Rear left corner of the skirt round a site robot's body. Datum: body centre, on the rim it stands on; x to the rear, left side at negative y (mm).
- Body plan 575 × 470, corner radius 75. This piece runs from x = 95 round to y = −100.
- Neighbouring sections end at x = 94.7 and y = −99.7, inner faces 4.5 inside the plan. A kick must not push them in.
- Cover above: edge at z = 80, wall 3 thick.
- 4.2 tapping screws rise at (108, −223) and (275.5, −130).
- Grooves to continue, 3.5 high and 2 deep: z = 17, 36, 54, 72, right up to both seams; the side section takes up only 72.
- Lamp at z = 37, from y = −110 to 68° round the corner: lens 9 high, 3 thick; LED strip 5 × 1.6 behind it; two 1.6 leads.
- Dust and knocks. 100 a year, no money for a mould.

A curved wall with bosses, a lamp seat and hooks behind its neighbours would need a mould with slides. At 100 a year I print it in PA12 powder.

The wall is 4.5 mm, which leaves 2.5 mm behind the grooves. Behind the lamp it grows to 7.2 mm, because the LED channel is 5 mm deep. The lens pocket is 3.1 mm deep and 9.4 mm high, and a 4 mm hole lets the leads through.

Two 10 mm bosses, 18 mm tall with 3.3 mm cores, take the tapping screws. Ribs tie them to the wall nearly up to the top.

The wall is 79.6 mm high, so the cover's edge clears it by 0.4 mm. A lip inside rises to 82.6 mm and covers that gap from behind.

At both ends a tongue, 3 mm thick and 24 mm high, reaches 7 mm past the seam. It lies 0.5 mm behind the neighbour's wall and stops it when kicked.

The model, in CadQuery:

```python
"""Band rear left."""

import math
import cadquery as cq

body_l, body_w, body_r = 575, 470, 75
band_z = 258
cover_z = 338
cover_t = 3
band_h = cover_z - band_z - 0.4
band_t = 4.5
side_half, end_half = 95, 100  # seams between the printed sections of the band
groove_z, groove_h, groove_depth = (17, 36, 54, 72), 3.5, 2
light_z, light_h, lens_t = 37, 9, 3
light_end, rear_light_angle = 110, 68
arc_x, arc_y = body_l / 2 - body_r, body_w / 2 - body_r
boss_inset, boss_d = 12, 10  # screw bosses of the band
corner_bosses = [(108, body_w / 2 - boss_inset), (body_l / 2 - boss_inset, 130)]


def polar(r, *angles):
    return [(r * math.cos(math.radians(a)), r * math.sin(math.radians(a))) for a in angles]


def slab(inset, z, h):
    return (
        cq.Workplane("XY", origin=(0, 0, z))
        .rect(body_l - 2 * inset, body_w - 2 * inset)
        .extrude(h)
        .edges("|Z")
        .fillet(body_r - inset)
    )


def hoop(outer, inner, z, h, zone=None):
    """A strip along the body's plan between two insets, within a zone (its corners)."""
    strip = slab(outer, z, h).cut(slab(inner, z, h))
    if zone:
        strip = strip.intersect(cq.Workplane("XY", origin=(0, 0, z)).polyline(zone).close().extrude(h))
    return strip


def box_zone(x0, y0, x1, y1):
    return [(x0, y0), (x1, y0), (x1, y1), (x0, y1)]


def block(x, y, z0, l, w, h):
    return cq.Workplane("XY", origin=(x, y, z0)).box(l, w, h, centered=(True, True, False))


def band_section(zone, bosses, grooves, outward):
    """A section of the band: wall, grooves, a lip inside the cover, and ribbed bosses for screws from below."""
    p = hoop(0, band_t, 0, band_h, zone)
    p = p.union(hoop(cover_t + 1, band_t + 3, band_h - 4, 7, zone))
    for z in grooves:
        p = p.cut(hoop(-1, groove_depth, z - groove_h / 2, groove_h))
    for (x, y), (i, j) in zip(bosses, outward):
        p = p.union(cq.Workplane("XY").moveTo(x, y).circle(boss_d / 2).extrude(18))
        p = p.union(block(x + i * 4.5, y + j * 4.5, 0, 9 if i else boss_d, 9 if j else boss_d, 18))
        p = p.union(block(x + i * 5.5, y + j * 5.5, 0, 6, 6, band_h - 2))
    return p.cut(cq.Workplane("XY").pushPoints(bosses).circle(3.3 / 2).extrude(18))


def light_zone(more=0):
    """Where a light strip runs round its corner."""
    far = polar(2 * body_r, rear_light_angle + more)[0]
    return [(arc_x, light_end - more), (body_l + 50, light_end - more), (arc_x + far[0], arc_y + far[1]), (arc_x, arc_y)]


band = band_section(box_zone(side_half, end_half, body_l, body_w), corner_bosses, groove_z, [(0, 1), (1, 0)])
for along, inset, length in ((2, band_t + 2, 18), (6, band_t + 0.5, 10)):  # tongues back the flat sections against a push
    band = band.union(block(side_half + along, body_w / 2 - inset, 48, length, 3, 24))
    band = band.union(block(body_l / 2 - inset, end_half + along, 48, 3, length, 24))
band = (
    band.union(hoop(groove_depth + 0.5, 7.2, light_z - 7, 14, light_zone(2.5)))
    .cut(hoop(-1, lens_t + 0.1, light_z - light_h / 2 - 0.2, light_h + 0.4, light_zone(0.5)))
    .cut(hoop(-1, 5, light_z - 3, 6, light_zone(0.5)))
)
lead_hole = (  # for the lead
    cq.Workplane("YZ", origin=(body_l / 2 - 10, 0, 0))
    .moveTo(light_end + 5, light_z)
    .circle(4 / 2)
    .extrude(10)
)
band = band.cut(lead_hole)

result = band.mirror("XZ")
```
